- Carries the upper run of a rubber track on a slope mower; one per track, 600 a year.
- Datum: middle of the roller on its axis; mm.
- Track: its inner face runs 60 above the axis. Two rows of guide teeth, 24 deep and 20 wide, leave a 26 gap in the middle. In that gap the face has a pocket for the sprocket's teeth every 72: 40 long, 24 wide and 16 deep.
- Bearings: two sealed 6204 (20 x 47 x 14) with outer faces at ±33. Their inner rings stop against axle shoulders at ±19.
- The axle's cheeks stand 70 apart.
- Load about 200 N at 150 rpm.
- Wet grass, grit, salt; -15 °C to 60 °C in the sun. No greasing.

At 200 N strength decides nothing; corrosion and wear do. Black acetal needs no coating that the track would rub off. I turn it from rod, since 600 a year is few for a mould.

The tread is 120 mm in diameter and 24 mm wide, so it runs between the guide teeth with 1 mm each side and keeps the track in line. The pockets are as wide as the tread, so the track dips by up to 60 - √(60² - 20²) = 3.4 mm at each one, 13 times a second at 150 rpm. The upper run shakes with it, but the guide teeth stand between the pockets and come no nearer to the hub. The teeth reach to 36 mm from the axis, so the hub is 68 mm across and clears them by 2 mm. It is 66 mm long, to hold both bearings.

The seats are 0.2 mm under the bearings' 47 mm, a tight press that soft plastic needs. One seat is 1 mm deeper than its bearing. Acetal grows by roughly 0.2 mm between the bearings when the sun warms it, and without that room it would load them sideways.

CAD program (OpenSCAD, mm):

```openscad
// Carrier roller.

$fn = 192;

LEAD_IN = 0.5;
RIM_W = 24;
WHEEL_HUB_W = 66;
WHEEL_HUB_R = 36;
CARRIER_R = 60;
B6204 = [20, 28.6, 47, 14];
TIGHT_ACETAL = 0.2;
ROLLER_FLOAT = 1;

function unit(v) = v / norm(v);
function point(corner) = [corner[0], corner[1]];

// The half section of a turned piece, (radius, z) or (radius, z, chamfer), ready to revolve about Z.
function profile(corners) =
    let (n = len(corners))
    [for (k = [0 : n - 1])
        let (
            p = point(corners[k]),
            before = point(corners[(k + n - 1) % n]),
            after = point(corners[(k + 1) % n])
        )
        each len(corners[k]) > 2
            ? [for (q = [before, after]) p + unit(q - p) * corners[k][2]]
            : [p]];

// The bore of a wheel or housing, from its top down: a seat at each end, with a shoulder for the outer ring. The lower seat is deeper by the end float.
function seats(bearing, low, high, through, tight, end_float = 0) =
    let (r = (bearing[2] - tight) / 2, w = bearing[3])
    [
        [r, high, LEAD_IN],
        [r, high - w],
        [through / 2, high - w],
        [through / 2, low + w + end_float],
        [r, low + w + end_float],
        [r, low, LEAD_IN]
    ];

module carrier_roller() {
    w = WHEEL_HUB_W / 2;
    g = RIM_W / 2;
    hub = WHEEL_HUB_R - 2;
    tread = [
        [hub, -w, 1],
        [hub, -g],
        [CARRIER_R, -g, 2],
        [CARRIER_R, g, 2],
        [hub, g],
        [hub, w, 1]
    ];
    rotate_extrude()
        polygon(profile(concat(tread, seats(B6204, -w, w, 36, TIGHT_ACETAL, end_float = ROLLER_FLOAT))));
}

carrier_roller();
```
